This wall closes the injector side of a water turbine's welded casing and carries the injector's mounting ring; 40 are needed a year, for a wet interior at atmospheric pressure. With x along the shaft from the casing's middle and heights from the base frame's top, its outer face lies 520 mm in front of the shaft from the left side, x = −360, to x = 107.4, then must run back at 22.5° to stand square to the jet and meet the right wall, whose inner face is at x = 348; the deck rests on it at 384 mm, and the ring's 284 mm barrel passes through square to the slanted part, centred 178.3 mm beyond the corner and 229 mm up, while its 396 mm flange lies against the outer face. The ring brings 11 kN along the jet and 2.8 kN of weight 0.65 m out, a deflector stay is welded inside below the barrel, and two gussets stand outside at x = ±258.

The wall has to change direction by 22.5° and still give the ring a flat seat. One S235 plate, 12 mm thick and folded once, does this without a vertical seam at the corner. The outline is cut in the flat, the barrel hole only after folding.

The fold has a 108 mm outside radius. It ends 21.5 mm past the theoretical corner, and the hole begins at 35.3 mm, so about 14 mm of flat plate lies between them. That is only 1.1 times the plate's thickness, and folding would pull a finished hole out of shape; hence it is cut afterwards. The ring's flange reaches 55 mm beyond the hole, so on this side it seats on the 14 mm only and stands clear of the fold by up to 8 mm. There the weld round the barrel, on the inside, has to hold it.

The hole is 286 mm wide, which leaves 1 mm all round the barrel. At the barrel's own 284 mm a cut edge would have no play, and the ring might not go in. The hole doesn't centre the ring, so this is set to the jet's axis before it is welded.

The slanted part is 262.3 mm long, while the hole would reach 321.3 mm. The hole therefore runs out through the end, and the right wall must carry the rest of the barrel. Its designer is asked to leave the same 1 mm round the barrel there, as the ring enters both walls at once. Above and below the gap the end still meets that wall. Its edge is left square, which opens a wedge-shaped groove for the weld.

Some 629 mm of the hole's edge remains in this plate. The 11 kN thrust gives only 11,000 / (629 × 12) = 1.5 MPa of shear there. Bending weighs more. The weight's moment, 2.8 × 0.65 = 1.82 kN·m, is a couple of 6.4 kN across the 284 mm barrel; with half the thrust, the top of the hole takes 11.9 kN. Spread over 142 mm of edge, at most 31 mm below the deck, this gives 11,900 × 31 / (142 × 12² / 6) = 108 MPa, under half of S235's 235 MPa yield, so strength does not set the thickness.

CAD program (OpenSCAD, mm):

```openscad
// Front wall. Bent back at its right end, to stand square to the jet; its square edge leaves a groove for the weld to the right wall.

$fn = 192;
eps = 0.01;

EDGE = 0.5;  // cut edges that a hand meets are broken so much before painting
BASE_T = 36;
CASE_W = 720;
CASE_L = 1040;
CASE_H = 440;
WALL = 12;
DECK_T = 20;
CORNER_R = 108;
WALL_H = CASE_H - DECK_T - BASE_T;
RUNNER_X = 85;
PITCH_D = 350;
JET_ANGLE = 22.5;
JET_REACH = 555;
JET_H = CASE_H - PITCH_D / 2;
FLANGE_T = 26;
HOLDER_T = 14;
RING_T = 26;
RING_S = -FLANGE_T - HOLDER_T;
CORNER_S = RING_S - RING_T;
BARREL_D = 284;
BARREL_PLAY = 1;  // all round, so that the barrel passes the cut edge

// A point turned by an angle, and counted from another.
function turn(point, angle, about = [0, 0]) =
    about + [point[0] * cos(angle) - point[1] * sin(angle),
             point[0] * sin(angle) + point[1] * cos(angle)];

// Points of an arc, from one angle to another.
function arc(r, start, end, about, steps = 12) =
    [for (i = [0:steps]) turn([r, 0], start + (end - start) * i / steps, about)];

JET_SIN = sin(JET_ANGLE);
JET_COS = cos(JET_ANGLE);

CORNER_X = RUNNER_X + (JET_REACH + CORNER_S - CASE_L / 2 * JET_COS) / JET_SIN;
CORNER_L = (CASE_W / 2 - CORNER_X) / JET_COS - WALL * JET_COS;  // to the inner edge of the right wall

corner = [CORNER_X, -CASE_L / 2];
bend = corner + [-CORNER_R * tan(JET_ANGLE / 2), CORNER_R];  // centre of both bend radii

// z along the jet's axis, out of the casing, y up.
module on_jet(s) {
    translate([RUNNER_X, 0, JET_H - BASE_T])
        rotate([0, 0, JET_ANGLE - 90])
            translate([JET_REACH + s, 0, 0])
                rotate([90, 0, 90])
                    children();
}

module outline() {
    polygon(concat(
        [[-CASE_W / 2 + EDGE, corner[1]]],
        arc(CORNER_R, -90, JET_ANGLE - 90, bend),
        [for (across = [0, WALL]) turn([CORNER_L, across], JET_ANGLE, corner)],
        arc(CORNER_R - WALL, JET_ANGLE - 90, -90, bend),
        [[-CASE_W / 2, corner[1] + WALL],
         [-CASE_W / 2, corner[1] + EDGE]]
    ));
}

module bore(d, start, end) {
    translate([0, 0, start])
        cylinder(d = d, h = end - start);
}

difference() {
    linear_extrude(WALL_H)
        outline();
    on_jet(CORNER_S)
        bore(BARREL_D + 2 * BARREL_PLAY, -2 * WALL, WALL);
}
```
